A pneumatic valve drive has a steel pinion that turns 90° in an aluminium housing. The pinion's foot must not rub on the housing's bore, and this bearing keeps them apart.

Measured up from the foot's lower end, the bearing's groove runs from 5.1 to 9.6 mm and has a root diameter of 31 mm. The foot is 33.6 mm across on both sides of the groove and is one piece, so the bearing has to go on over its lower end. The housing's bore is 34 mm. An O-ring below the bearing does the sealing.

At 10 bar the open stop pushes on the pinion with 3,760 N, 10 mm from the middle of the upper bearing. The two bearings are 80.7 mm apart, so about 470 N arrives here. The bore is greased for life, 500,000 cycles at 0 to 50 °C. We build 6,000 drives a year.

The load is light: 470 N / (33.8 × 4.3 mm) = 3.2 MPa. A thin band of acetal carries that and slides well on greased aluminium. It is injection moulded.

Getting it into the groove decides the shape. A closed ring would have to stretch from 31 to 33.6 mm, or 8%, to pass the foot. The band is therefore slit, and only bends open: with a wall of 1.4 mm the strain is about 0.7 × (1/16.2 − 1/17.5) = 0.3%. The slit is 1.5 mm wide. From 20 to 50 °C the band grows by about 102 mm × 0.00011 × 30 = 0.3 mm, so the slit stays open.

The outside is 33.8 mm, which leaves 0.1 mm to the bore all round. When the band touches the bore, the steel foot is still 0.1 mm away from it. The height of 4.3 mm leaves 0.2 mm of play in the groove.

CAD program (build123d, mm):

```python
"""Lower bearing, where it sits on the pinion: z points up, and z = 0 is 47 mm above the foot's lower end."""

from build123d import *

FOOT_BORE = 34
BAND_PLAY = 0.2  # of the band in the housing's bore, on the diameter
FOOT_GUIDE = (31, -41.9, -37.4)


def outline(points):
    """A closed face through (u, v) or (u, v, corner radius)."""
    with BuildSketch() as sketch:
        Polygon(*[p[:2] for p in points], align=None)
        for u, v, radius in (p for p in points if len(p) == 3):
            fillet(sketch.vertices().sort_by_distance((u, v))[0], radius)
    return sketch.sketch


def turned(points):
    """The (r, z) outline revolved about z."""
    with BuildPart() as part:
        with BuildSketch(Plane.XZ):
            add(outline(points))
        revolve(axis=Axis.Z)
    return part.part


def tube(inner, outer, z0, z1):
    return turned([(inner / 2, z0), (outer / 2, z0), (outer / 2, z1), (inner / 2, z1)])


groove = FOOT_GUIDE
bore = FOOT_BORE

root, z0, z1 = groove
with BuildPart() as ring:
    add(tube(root, bore - BAND_PLAY, z0 + 0.1, z1 - 0.1))
    Box(bore, 1.5, 4 * bore, align=(Align.MIN, Align.CENTER, Align.CENTER), mode=Mode.SUBTRACT)

result = ring.part
```
